In a robot's wrist, the leads of the last motor must cross a joint that turns ±115°. They wind on and off a drum that turns with the joint, then go back through a hollow shaft to the motor. Please design the drum.

The shaft's end face is the datum. Its bore is 42 mm and free for at least 15 mm. A cover lies 37 mm beyond the end face, and the space around is free to 60 mm radius. The leads, a 4.4 mm signal cable and six thin wires in a braid, wind between 5 and 25 mm from the face. The cable must not flex on less than 7.5 times its diameter. The leads must be tied to the drum where they leave the winding, then enter the bore without a sharp edge. Plug housings need 35 mm of clear bore.

There is no load but the leads' own pull, over millions of swings. 1,000 a year.

The cable's limit is 7.5 × 4.4 = 33 mm, so the winding surface is 68 mm across, a radius of 34 mm.

From 15 to 25 mm the drum flares to 80 mm, with both bends rounded to 10 mm. This wider rim gives the leads room for a wide turn inward. They enter through a window 50 mm wide, open at the top and with its sill at 15 mm. Beside it, two 4 mm holes take the cable tie. The whole drum is 34 mm high, 3 mm short of the cover.

A spigot 10 mm long and 42.2 mm across presses into the shaft's bore, so it needs no screws of its own near the leads. Its own bore is 37 mm for the housings, with a bevelled mouth.

Left sharp, the window's outer edge beside the tie comes to about 51°, and the leads cross it on their way in. So the window's edges are rounded to 1 mm along both sides and the sill, inside and outside the wall. The window's lower corners have a radius of 6 mm, so that the rounding runs on unbroken. Only the short edges across the wall at the rim's top stay square, above the tie and out of the leads' way.

I turn it from acetal tube, with 2.5 mm walls, and mill the window. Acetal is smooth and slippery, so the braid slides on it for a long time without fraying.

CAD program (CadQuery, mm):

```python
"""Cable spool. The last motor's leads come out of its window, are tied to it, and wind on it as the joint turns."""

import cadquery as cq

LEAD = 0.5  # lead-in of seats and spigots
STUB_BORE = 42
SPOOL_D, SPOOL_WALL, SPOOL_HIGH, SPOOL_SUNK, SPOOL_PRESS = 68, 2.5, 34, 10, 0.2  # the drum's radius is over 7.5 diameters of the signal cable
SPOOL_RIM, SPOOL_FLARE, SPOOL_BORE, SPOOL_GAP, SPOOL_SILL = 80, (15, 25), 37, 50, 15  # the flared rim gives the leads a wide turn into the bore
SPOOL_BEND, SPOOL_CORNER, SPOOL_EDGE = 10, 6, 1  # radii of the flare's bends, and of the window's lower corners and its edges, which the leads cross

SPOOL_PROFILE = [((STUB_BORE + SPOOL_PRESS) / 2 - LEAD, -SPOOL_SUNK), ((STUB_BORE + SPOOL_PRESS) / 2, LEAD - SPOOL_SUNK), ((STUB_BORE + SPOOL_PRESS) / 2, 0),
                 (SPOOL_D / 2, 0), (SPOOL_D / 2, SPOOL_FLARE[0]), (SPOOL_RIM / 2, SPOOL_FLARE[1]), (SPOOL_RIM / 2, SPOOL_HIGH)]
SPOOL_INSIDE = [*((r - SPOOL_WALL, z) for r, z in SPOOL_PROFILE[:-4:-1]), (SPOOL_D / 2 - SPOOL_WALL, SPOOL_WALL + 1), (SPOOL_BORE / 2 + 2, SPOOL_WALL + 1),
                (SPOOL_BORE / 2, SPOOL_WALL - 1), (SPOOL_BORE / 2, -SPOOL_SUNK)]

# milled from the side
SPOOL_WINDOW = (
    cq.Workplane("YZ", origin=(10, 0, SPOOL_SILL + 22))
    .rect(SPOOL_GAP, 44)
    .extrude(SPOOL_RIM / 2)
    .edges("|X")
    .fillet(SPOOL_CORNER)
)
SPOOL_HOLES = (
    cq.Workplane("YZ", origin=(SPOOL_RIM / 2, 0, 26))
    .pushPoints([(0, 4), (0, -4)])
    .circle(4 / 2)
    .extrude(-10)
    .rotate((0, 0, 0), (0, 0, 1), -50)
)

section = (
    cq.Sketch()
    .polygon([*SPOOL_PROFILE, *SPOOL_INSIDE, SPOOL_PROFILE[0]])
    .vertices(cq.selectors.BoxSelector((0, SPOOL_FLARE[0] - 1, -1), (SPOOL_RIM, SPOOL_FLARE[1] + 1, 1)))
    .fillet(SPOOL_BEND)
)

part = (
    cq.Workplane(cq.Plane((0, 0, 0), (-1, 0, 0), (0, 1, 0)))  # opposite the window, which keeps the seam out of its edges
    .placeSketch(section)
    .revolve(360, (0, 0, 0), (0, 1, 0))
    .cut(SPOOL_WINDOW, clean=False)
)
part = (
    part.edges("not |X")  # all but those across the wall
    .filter(lambda edge: edge.Center().x > 0 and edge.Center().z > SPOOL_SILL - 0.1)
    .fillet(SPOOL_EDGE)
)

result = part.cut(SPOOL_HOLES)
```
